A motor on the back of a robot's elbow needs a box over its rear end and plugs. The box is a sleeve welded from two halves, with a lid at the back; this is the half on the robot's near side.

Datum: centre of the open front end; depth runs backward.

- The other half meets it on the vertical middle plane.
- Lid: 216 wide × 246 high, 2 mm thick, corners 3 mm, welded inside the rear end, flush at 328 mm depth.
- A steel bracket lies against the inside of the side wall, 108 mm from the middle. Its two M6 threads lie 100 mm behind the front end, one 4 mm above centre and one 48 mm below.
- The motor is 130 mm square, about on the centre line.
- The box takes splashes and light knocks, and comes off for service.
- 200 a year.

A closed sleeve would trap the punch of a press brake, so each half is an open channel with two bends. Its side wall is 250 mm high and its two flanges reach 110 mm to the middle plane, where they are butt welded to the other half.

DC01 sheet bends and welds easily. At 2 mm it takes knocks, can be welded without burning through, and keeps this half near 2.4 kg. The inside bend radius is 3 mm, the same as the lid's corners, so the lid fits without gaps to fill.

Two 6.6 mm holes in the side wall meet the bracket's M6 threads. They are laser-cut in the flat, before bending. Two screws on this side are enough for a box that carries only itself. Powder coat goes on after welding, so the seams are covered too.

The model, in build123d:

```python
"""J4 box near half. From the centre of the open front end, x runs to the near side, y down and z backward."""

import math
from collections import namedtuple
from build123d import *

Screws = namedtuple("Screws", "size length spots")
Cover = namedtuple("Cover", "wide high deep holes")
CLEARANCE = {3: 3.4, 4: 4.5, 6: 6.6, 8: 9, 10: 11, 12: 13.5, 16: 17.5, 20: 22}
SHEET, BEND = 2, 3
BOX_SCREW = Screws(6, 10, [])
J4_BOX = Cover(220, 250, 328, [(-48, 100), (4, 100)])
CUT = Mode.SUBTRACT


def point(axis, u, v, along):
    return {"X": Vector(along, u, v), "Y": Vector(u, along, v), "Z": Vector(u, v, along)}[axis]


def corners_of(corners):
    """For each corner (u, v) or (u, v, radius): the corner itself, or the start, middle and end of its arc."""
    out = []
    for before, here, after in zip([corners[-1], *corners], corners, [*corners[1:], corners[0]]):
        p = Vector(*here[:2])
        if len(here) < 3:
            out.append([p])
            continue
        a, b = (Vector(*before[:2]) - p).normalized(), (Vector(*after[:2]) - p).normalized()
        half = math.radians(a.get_angle(b)) / 2
        run = here[2] / math.tan(half)
        out.append([p + a * run, p + (a + b).normalized() * (here[2] / math.sin(half) - here[2]), p + b * run])
    return out


def outline(corners, place):
    """A face through rounded corners; place(u, v) gives each point in space."""
    runs = [[place(p.X, p.Y) for p in run] for run in corners_of(corners)]
    edges = []
    for run, following in zip(runs, [*runs[1:], runs[0]]):
        edges += [Edge.make_three_point_arc(*run)] if len(run) == 3 else []
        edges += [Edge.make_line(run[-1], following[0])] if (run[-1] - following[0]).length > 1e-6 else []
    return Face(Wire(edges))


def sketch(axis, shape, along):
    """shape, across the axis: a list of corners, or a function of place."""
    def place(u, v):
        return point(axis, u, v, along)
    return shape(place) if callable(shape) else outline(shape, place)


def circle(d, at=(0, 0)):
    return lambda place: Face(Wire(Edge.make_circle(d / 2, Plane(place(*at), x_dir=place(1, 0) - place(0, 0), z_dir=(place(1, 0) - place(0, 0)).cross(place(0, 1) - place(0, 0))))))


def prism(axis, shape, start, end, edge=0, ends=(0, -1), mode=Mode.ADD):
    """Extrudes shape from start to end, and rounds the edges of those ends."""
    with BuildPart() as feature:
        extrude(sketch(axis, shape, start), amount=abs(end - start), dir=point(axis, 0, 0, end - start).normalized())
        if edge:
            faces = feature.faces().sort_by(Axis((0, 0, 0), point(axis, 0, 0, end - start)))
            fillet([e for k in ends for e in faces[k].edges()], edge)
    add(feature.part, mode=mode)


box = J4_BOX
hand = -1

x, y = box.wide / 2, box.high / 2
with BuildPart() as half:
    prism("Z", [(0, -y), (x, -y, BEND + SHEET), (x, y, BEND + SHEET), (0, y), (0, y - SHEET), (x - SHEET, y - SHEET, BEND), (x - SHEET, SHEET - y, BEND), (0, SHEET - y)], 0, box.deep)
    for u, v in box.holes:
        prism("X", circle(CLEARANCE[BOX_SCREW.size], (hand * u, v)), x - SHEET, x, mode=CUT)

result = half.part
```
